- Joins a hanging cross slide to the four posts of a gantry's carriage, one pad a post.
- Below: a box beam 100 mm wide, to which the pad is fixed for good, centred across it.
- Above: the post's flange, 270 mm along the beam by 240 mm across, with M12 threads at ±113 and ±95 mm from the centre and a 12 mm dowel hole at 113 mm on the long centre line.
- Bolts come up from below, beside the beam.
- Each post pulls down with up to 6 kN when the arm reaches out and the carriage brakes.
- The slide must return to its place after it has been taken down.
- 160 a year.

The bolts have to stand clear of the beam, so the pad overhangs it by 70 mm on each side and matches the flange at 270 by 240 mm. It is cut from 15.9 mm S235 plate.

Two bolts on one side carry 3 kN, 45 mm from the beam's edge. That bends the pad with 3,000 × 45 / (270 × 15.88²/6) = 12 MPa, so the joint stays closed and stiff.

Welding pulls a plate like this out of place. The four 13.5 mm holes and the reamed 12 mm hole are therefore made in a jig after the pad is on the beam. The bolts have clearance, and dowels in two of the four pads find the position again.

The part in build123d (millimetres):

```python
"""Post pad."""

import math
from typing import NamedTuple
from build123d import *

T16 = 15.88
CLEAR = {3: 3.4, 4: 4.5, 5: 5.5, 6: 6.6, 8: 9, 10: 11, 12: 13.5, 16: 18, 20: 22}
POST_PAD_L = 270
POST_PAD_W = 240
POST_BOLT_U = 113
POST_BOLT_V = 95


def corners(a, b, x=0.0, y=0.0):
    return [(x + i * a, y + j * b) for i in (-1, 1) for j in (-1, 1)]


def above(points, z, frame=Pos()):
    """Places on a face that looks up."""
    return [frame * Pos(x, y, z) for x, y in points]


class Bore(NamedTuple):
    """A hole that enters at a place and runs against its z."""
    at: Location
    kind: str  # drill, flat, cone, ream or tap
    d: float
    depth: float
    pitch: float = 0

    @property
    def drilled(self):
        """Diameter and full depth of the drill that makes it."""
        if self.kind == "tap":
            return round(self.d - self.pitch + 0.001, 1), self.depth + 2 * self.pitch
        if self.kind == "cone":
            return CLEAR[int(self.d / 2.24)], self.depth
        return self.d - (0.2 if self.d <= 13 else 0.5) * (self.kind == "ream"), self.depth


def drilled(d, depth, places):
    return [Bore(at, "drill", d, depth) for at in places]


def passing(size, thickness, places):
    return drilled(CLEAR[size], thickness + 1, places)


def reamed(d, depth, places):
    return [Bore(at, "ream", d, depth) for at in places]


def hole_solid(hole):
    d, depth = hole.drilled
    tip = 0 if hole.kind == "flat" else d / 2 / math.tan(math.radians(59))
    steps = [(hole.d / 2, -hole.depth), (d / 2, -hole.depth)] if d != hole.d else []
    if hole.kind == "cone":
        steps = [(d / 2, (d - hole.d) / 2)]
    outline = [(0, 0), (hole.d / 2, 0), *steps, (d / 2, -depth), (0, -depth - tip)]
    return Solid.revolve(Face(Wire.make_polygon([(r, 0, z) for r, z in outline])), 360, Axis.Z).moved(hole.at)


def drill(holes):
    """Cuts the holes from the part that is being built."""
    for kinds in (("flat",), ("drill", "cone", "ream", "tap")):
        if tools := [hole_solid(h) for h in holes if h.kind in kinds]:
            add(tools, mode=Mode.SUBTRACT)


POST_POINTS = corners(POST_BOLT_U, POST_BOLT_V)
POST_DOWEL = [(POST_BOLT_U, 0)]
POST_PAD_HOLES = passing(12, T16, above(POST_POINTS, T16)) + reamed(12, T16 + 2, above(POST_DOWEL, T16))
length = POST_PAD_L
width = POST_PAD_W
thickness = T16
holes = POST_PAD_HOLES
corner = 8
window = 0

with BuildPart() as part:
    with BuildSketch():
        RectangleRounded(length, width, corner)
        if window:
            Circle(window / 2, mode=Mode.SUBTRACT)
    extrude(amount=thickness)
    drill(holes)

result = part.part
```
